The core of a rail robot's drive wheel carries a urethane tread whose groove has a 64 mm floor and wants 5 mm of urethane under it. The core slides on a 20 mm sleeve in two press-in bushes, 23 mm outside and 15 mm long. Two 8 mm pins turn it. They stand on a 39 mm circle, opposite each other, and project 30 mm from a driver disc. The gap between disc and core varies from 0 to 20 mm, and the pins must stay engaged in bushes of 10 mm outside diameter and 10 mm length. Peak drive is 120 N at 43 mm radius, with 100 N of wheel load. It runs dry, indoors, and 100 are made a year.

Peak torque is 120 N × 0.043 m = 5.2 N m, so each pin pushes with 5.2 / 0.039 = 133 N, or 1.7 MPa in its bush. Aluminium is ample for that: the hub is turned from 6061 bar.

Its outside is 54 mm, which leaves the tread its 5 mm. The tread is bonded on; at 191 N over the hub's surface the bond sees about 0.03 MPa.

A 34 mm length holds the two sleeve bushes at the ends of the bore, with 4 mm between them, so the wheel doesn't tip easily. It also swallows the 30 mm pins when the hub touches the driver.

The pin holes are 10 mm and go right through. Their bushes sit flush with the driver's side, so that at a 20 mm gap the pins still fill all 10 mm. Between pin hole and bore 3 mm of metal is left, and 2.5 mm outside.

The part in FreeCAD (millimetres):

```python
"""Drive hub."""

import math
import FreeCAD as App
import Part
from FreeCAD import Vector

LEAD_IN = 0.5
DRIVE_CORE_D = 54
DRIVE_HUB_L = 34
SLEEVE_D = 20
HUB_BUSH = (SLEEVE_D, 23, 15)
PIN_BUSH = (8, 10, 10)
DRIVER_PCD = 39


def polar(radius, angle, z=0):
    return Vector(radius * math.cos(math.radians(angle)), radius * math.sin(math.radians(angle)), z)


def circle_of(d, count, z=0, start=0):
    return [polar(d / 2, start + 360 * k / count, z) for k in range(count)]


def half_section(*corners):
    """Face of a turned piece: (diameter, z) or (diameter, z, chamfer) round its half section."""
    points = []
    for k, (d, z, *edge) in enumerate(corners):
        here = Vector(d / 2, 0, z)
        beside = [Vector(c[0] / 2, 0, c[1]) for c in (corners[k - 1], corners[(k + 1) % len(corners)])]
        points += [here + (p - here).normalize() * edge[0] for p in beside] if edge else [here]
    return Part.Face(Part.makePolygon(points + points[:1]))


def seat(place, d, depth):
    """A bore that fits, with its lead-in."""
    drilled = Part.makeCylinder(d / 2, depth, place)
    return drilled.fuse(Part.makeCone(d / 2 + LEAD_IN, d / 2, LEAD_IN, place))


half, bore = DRIVE_HUB_L / 2, HUB_BUSH[1]
section = half_section((bore, -half, LEAD_IN), (DRIVE_CORE_D, -half, LEAD_IN), (DRIVE_CORE_D, half, LEAD_IN), (bore, half, LEAD_IN))
hub = section.revolve(Vector(0, 0, 0), Vector(0, 0, 1), 360)
for place in circle_of(DRIVER_PCD, 2, -half, 90):
    hub = hub.cut(seat(place, PIN_BUSH[1], DRIVE_HUB_L))

result = hub.removeSplitter()
Part.show(result)
```
